A water monitor's turret turns in a recess of a robot's sloping hood, and this is the recess's left half. Sizes are in mm: x from the middle, y rearward, z above ground. The hood's opening runs through (175, -48, 589), (201, -85, 564), (260, -170, 541), (260, -314, 503) and (205, -515, 449). The pan axis stands at (0, -395); its fixed flange, 185 in diameter, comes up through the floor. Round it turns a drum 218 in diameter, its underside at z 508. A 12 mm cable leaves the drum at x 103, z 517, needs a guide with two M4 screws 34 apart at y -210, and passes the rear wall in an M25 bush. A control box below reaches z 468. One M5 seam screw lies at (15, -92). Hose water must run off. We need 60 a year.

The hood's slope would stand 510 mm high at the drum's rear edge, above the drum's underside at 508, so the floor has to be sunk there. It falls 3 degrees to the front, from z 515 to 493, and water that passes beside the hole runs off over a step. At the drum's rear edge the gap is 4 mm.

Five walls fold up or down from this one floor, and welds are needed only at their corners and round the rim, where the recess joins the hood. The bends stop 2 mm short where they meet, so the sheet doesn't tear. It is 2 mm 5052 aluminium, laser cut, and powder coated with the hood.

The step's top edge lies at y -503 and z 492.7, which leaves 7.5 mm between the floor's large hole and the step's bend. With the edge 6 mm further back only 2 mm would be left, and the hole would pull out of shape in folding. The right half's designer is asked to put its edge at the same y and z, so that the two steps meet in line. The bush's hole lies 3.7 mm from its bend, so it is laser cut at 18 mm, which leaves 7.3 mm, and opened to size after folding.

The floor's hole is 194 mm, which leaves 4.5 mm round the flange; the wider drum shields it from falling water. It doesn't stop water that runs down the floor: within 97 mm of the middle this would reach the hole and fall under the hood, and the 2 mm slit between the halves would let more through. So once the halves are joined, the slit is filled with sealant in rear wall, floor and step. Then a soft rubber strip, 4 mm wide and 3 mm high, is bonded to the floor behind the hole, in one piece across the slit, at a radius of 103 mm from the pan axis and round to y -395 on both sides. It lies 1 mm below the drum, whose edge, at 109 mm, drips outside it. Water that runs along it leaves its ends 105 mm from the middle, so it passes 8 mm outside the hole and goes on to the step. A jet held on the recess can pile water up more than 3 mm deep, and what then tops the strip still falls under the hood. Sealant and strip are cut when the halves are parted, and renewed. The rear wall has a 25.3 mm hole for the bush, its centre 18.5 mm up from the floor, so standing water stays below it.

CAD program (OpenSCAD, mm):

```openscad
// Left hood well.

$fn = 96;
eps = 0.01;

CLEARANCE_4 = 4.5;  // ISO 273 medium
CLEARANCE_5 = 5.5;
HOOD_T = 2;
HOOD_BEND = 3;
SEAM = 1;
LIP = [-548, 440];
LOW_SLOPE = 15;
KNEE_Y = -85;
HIGH_SLOPE = 34;
WELL_BACK = [175, -48];
WELL_BACK_FOOT = -68;
WELL_SIDE = [260, -170];
STEP = [197, -503, 492.7];  // the step's bend begins 7.5 from the floor's hole
STEP_FOOT = [205, -515];
WELL_FALL = 3;
SEAM_SCREW_X = 15;
FLANGE_D = 185;
HARNESS_D = 12;
BUSH_UP = 18.5;
FAIRLEAD_Y = -210;
WRAP_ROOT = 194;
HARNESS_X = (WRAP_ROOT + HARNESS_D) / 2;
PAN_Y = -395;
STRAP_Y = -92;
WELD_GAP = 0.2;   // at the corner seams
RIM_GAP = 0.03;   // to the hood's top
RELIEF = 2;       // two bends stop short of their corner by this

function unit(v) = v / norm(v);

// A point of the hood's front slopes.
function on_slope(x, y) =
    [x, y, LIP[1] + (min(y, KNEE_Y) - LIP[0]) * tan(LOW_SLOPE) + max(0, y - KNEE_Y) * tan(HIGH_SLOPE)];

function on_well(x, y) = [x, y, STEP[2] + (y - STEP[1]) * tan(WELL_FALL)];

function on_seam(p) = [SEAM, p[1], p[2]];

// x of the well's slanting side
function spread(y) =
    WELL_BACK[0] + (WELL_SIDE[0] - WELL_BACK[0]) * (y - WELL_BACK[1]) / (WELL_SIDE[1] - WELL_BACK[1]);

back = on_slope(WELL_BACK[0], WELL_BACK[1]);
crease = on_slope(spread(KNEE_Y), KNEE_Y);
side = on_slope(WELL_SIDE[0], WELL_SIDE[1]);
back_foot = on_well(spread(WELL_BACK_FOOT), WELL_BACK_FOOT);
side_foot = on_well(WELL_SIDE[0], WELL_SIDE[1]);
// where the well's floor meets the slope
level = on_slope(WELL_SIDE[0],
    (on_well(0, 0)[2] - LIP[1] + LIP[0] * tan(LOW_SLOPE)) / (tan(LOW_SLOPE) - tan(WELL_FALL)));
step_foot = on_slope(STEP_FOOT[0], STEP_FOOT[1]);

// Outer facets, anticlockwise from outside. The floor is first; the others are bent off it at their first side.
facets = [
    [on_seam(STEP), STEP, level, side_foot, back_foot, on_seam(back_foot)],
    [on_seam(back_foot), back_foot, back, on_seam(back)],
    [back_foot, side_foot, side, crease, back],
    [side_foot, level, side],
    [STEP, on_seam(STEP), on_seam(step_foot), step_foot],
    [level, STEP, step_foot]
];

// The facet beyond each side; LOW and HIGH are the hood's slopes, undef is the open seam.
LOW = len(facets);
HIGH = LOW + 1;
beside = [
    [4, 5, 3, 2, 1, undef],
    [0, 2, HIGH, undef],
    [0, 3, LOW, HIGH, 1],
    [0, LOW, 2],
    [0, undef, LOW, 5],
    [0, 4, LOW]
];

normals = [
    for (f = facets) unit(cross(f[1] - f[0], f[2] - f[1])),
    [0, -sin(LOW_SLOPE), cos(LOW_SLOPE)],
    [0, -sin(HIGH_SLOPE), cos(HIGH_SLOPE)]
];

function after(k, i) = (i + 1) % len(facets[k]);
function before(k, i) = (i + len(facets[k]) - 1) % len(facets[k]);
function way(k, i) = unit(facets[k][after(k, i)] - facets[k][i]);
function is_bent(k, i) = beside[k][i] != undef && (k == 0 || beside[k][i] == 0);

// Angle to the facet beyond a side, positive where the edge is convex
function fold_angle(k, i) =
    let (n = normals[k], m = normals[beside[k][i]])
    atan2(cross(n, m) * way(k, i), n * m);

// How far the flat sheet stays back from a side
function setback(k, i) =
    beside[k][i] == undef ? 0 :
    let (a = fold_angle(k, i), bent = is_bent(k, i))
    ((bent ? HOOD_BEND : 0) + (a > 0 ? HOOD_T : 0)) * tan(abs(a) / 2)
        + (bent ? 0 : beside[k][i] < LOW ? WELD_GAP : RIM_GAP);

function corner(k, i) =
    let (
        n = normals[k], h = before(k, i),
        way0 = way(k, h), way1 = way(k, i),
        in0 = cross(n, way0) * setback(k, h),
        in1 = cross(n, way1) * setback(k, i)
    )
    facets[k][i] + in0 + way0 * ((cross(in1 - in0, way1) * n) / (cross(way0, way1) * n));

function relief(k, i) = is_bent(k, before(k, i)) && is_bent(k, i) ? RELIEF : 0;
function side_start(k, i) = corner(k, i) + way(k, i) * relief(k, i);
function side_end(k, i) = corner(k, after(k, i)) - way(k, i) * relief(k, after(k, i));

// Puts x along a side and z along the facet's normal.
module on_facet(origin, x, z) {
    y = cross(z, x);
    multmatrix([
        [x[0], y[0], z[0], origin[0]],
        [x[1], y[1], z[1], origin[1]],
        [x[2], y[2], z[2], origin[2]],
        [0, 0, 0, 1]
    ])
        children();
}

module plate(k) {
    origin = facets[k][0];
    x = way(k, 0);
    y = cross(normals[k], x);
    outline = [
        for (i = [0 : len(facets[k]) - 1])
            each relief(k, i) > 0 ? [side_end(k, before(k, i)), side_start(k, i)] : [corner(k, i)]
    ];
    on_facet(origin, x, normals[k])
        translate([0, 0, -HOOD_T])
            linear_extrude(HOOD_T)
                polygon([for (p = outline) [(p - origin) * x, (p - origin) * y]]);
}

// Section of a bend, with a short tongue into the sheet at both ends
module bend_profile(angle) {
    centre = angle > 0 ? -(HOOD_BEND + HOOD_T) : HOOD_BEND;
    steps = ceil(abs(angle) * $fn / 360);
    tongue = [-cos(angle), -sin(angle)] * eps;
    function turned(z, a) = [-(z - centre) * sin(a), centre + (z - centre) * cos(a)];
    polygon([
        [eps, 0],
        for (j = [0 : steps]) turned(0, angle * j / steps),
        turned(0, angle) + tongue,
        turned(-HOOD_T, angle) + tongue,
        for (j = [steps : -1 : 0]) turned(-HOOD_T, angle * j / steps),
        [eps, -HOOD_T]
    ]);
}

// The bend at side i of the floor, as long as both sheets reach
module bend(i) {
    k = beside[0][i];
    w = way(0, i);
    p0 = side_start(0, i);
    q0 = side_end(0, i);
    p = p0 + w * max(0, (side_end(k, 0) - p0) * w);
    q = q0 + w * min(0, (side_start(k, 0) - q0) * w);
    on_facet(p, w, normals[0])
        rotate([90, 0, 90])
            linear_extrude(norm(q - p))
                bend_profile(fold_angle(0, i));
}

module folded() {
    for (k = [0 : len(facets) - 1]) plate(k);
    for (i = [0 : len(facets[0]) - 1])
        if (is_bent(0, i)) bend(i);
}

module leaning(point, angle) {
    translate(point) rotate([angle, 0, 0]) children();
}

module bore(d) {
    translate([0, 0, -HOOD_T - eps]) cylinder(d = d, h = HOOD_T + 2 * eps);
}

BACK_WALL = unit(on_slope(0, WELL_BACK[1]) - on_well(0, WELL_BACK_FOOT));

difference() {
    folded();

    // a rubber strip, bonded on behind it once the halves are joined, leads water past
    leaning(on_well(0, PAN_Y), WELL_FALL) bore(FLANGE_D + 9, $fn = 192);

    leaning(on_well(0, STRAP_Y), WELL_FALL)
        translate([SEAM_SCREW_X, 0, 0]) bore(CLEARANCE_5);

    // laser cut at 18, and opened to size after folding
    leaning(on_well(HARNESS_X, WELL_BACK_FOOT) + BACK_WALL * BUSH_UP, atan2(BACK_WALL[2], BACK_WALL[1]))
        bore(25.3);

    // fairlead
    leaning(on_well(HARNESS_X, FAIRLEAD_Y), WELL_FALL)
        for (x = [-17, 17]) translate([x, 0, 0]) bore(CLEARANCE_4);
}
```
